- Presses an AAA cell against its plus contact and carries its current, up to 1 A.
- Seat: a flat metal plate. Two lugs, 1.5 mm wide and on opposite sides, are closed over the base coil, which may be up to 7.5 mm across.
- From the plate to the cell's flat end is 1.9 mm with the longest cell and 3.1 mm with the shortest.
- Force: 3 to 5 N over that range, so the cell keeps contact when the toy is knocked.
- It must recover after years of cell changes.
- Three per robot: 600,000 a year.

The tight spot is 1.9 mm. A straight coil of 4.5 turns in 0.4 mm wire is already 5.5 × 0.4 = 2.2 mm high when closed. So the spring is a cone: each turn lies 0.5 mm inside the last, and the 0.4 mm wire nests.

The coil's radius falls from 3.5 mm at the base to 1.5 mm at the cell. The first turn is wound close, to lie under the lugs, and the last is close too, to give the cell a flat ring.

Free length is 7.55 mm. With 3.5 working turns the rate is 80,000 × 0.4⁴ / (16 × 3.5 × 4.5 × 11.25) = 0.72 N/mm. That gives 4.1 N on the longest cell and 3.2 N on the shortest. Shear reaches 16 × 4.1 × 3 / (π × 0.4³) = 980 MPa, which calls for spring steel. It is coiled, then nickel-plated for contact.

The model, in CadQuery:

```python
"""Contact spring.  A cell squeezes it to 1.9 mm, with 4 N."""

import math

import cadquery as cq

WIRE_D, COIL_R, COIL_STEP, COIL_PITCHES = 0.4, 3.5, 0.25, [0.6, 0.7, *[2.3] * 5, 0.8, 0.7]  # a pitch each half turn

points = [cq.Vector(COIL_R, 0, WIRE_D / 2)]
for k, pitch in enumerate(COIL_PITCHES):
    arm = (COIL_R - k * COIL_STEP) * (-1) ** k
    start = points[-1]
    for turn in range(30, 181, 30):
        a = math.radians(turn)
        points.append(start + cq.Vector(arm * (math.cos(a) - 1), arm * math.sin(a), pitch * turn / 360))

path = cq.Workplane("XY").spline(points)
wire = path.val()

result = (
    cq.Workplane(cq.Plane(origin=wire.startPoint(), normal=wire.tangentAt(0)))
    .circle(WIRE_D / 2)
    .sweep(path)
)
```
